The stop button on a motor starter's door needs a plate that says what it does.

- The button's threaded body is 30 mm in diameter and stands through the flat door.
- A ring nut clamps the plate against the door. The nut's flange is 37 mm across its trimmed corners.
- Its thread has room for no more than 1 mm of plate.
- One line of lettering, 5 mm high, must stay readable above the nut.
- The plate should show evenly round the nut and have no sharp corners where hands reach for the button.
- Indoor switchroom, wiped clean now and then; 20,000 a year.

The nut does the fastening, so a flat plate is enough: 0.8 mm aluminium 5052, within the 1 mm limit, and free of rust where the nut scratches the paint.

A 30.5 hole passes the 30 mm body, and its play lets the plate shift by 0.25 to either side. A plate 37.5 wide would show only 0.25 past the nut's 37 mm, so one side could end flush with the nut while the other showed 0.5. This one is therefore 39 wide, and 0.75 to 1.25 shows at the sides wherever it settles. Its lower edge lies 19.5 below the hole's middle, and its lower corners have an 18.75 mm radius, which makes that end follow the nut almost as a half circle. The upper edge lies 25 above the hole's middle. The nut covers 18.5 of that and leaves a strip 6.5 high for the 5 mm letters. The upper corners are rounded by 2.

A compound die cuts hole and outline in one stroke, which keeps the hole true to the outline. The blank is tumbled to take off its burr and painted dark as a ground for the lettering.

CAD program (CadQuery, mm):

```python
"""Legend plate."""

import cadquery as cq

PILOT_D = 30
LEGEND_T = 0.8
LEGEND_W = 39
LEGEND_TOP = 25

result = (
    cq.Workplane("XY")
    .center(0, (LEGEND_TOP - LEGEND_W / 2) / 2)
    .rect(LEGEND_W, LEGEND_TOP + LEGEND_W / 2)
    .extrude(LEGEND_T)
    .edges("|Z and <Y")
    .fillet(18.75)
    .edges("|Z and >Y")
    .fillet(2)
    .faces(">Z")
    .workplane(origin=(0, 0, 0))
    .hole(PILOT_D + 0.5)
)
```
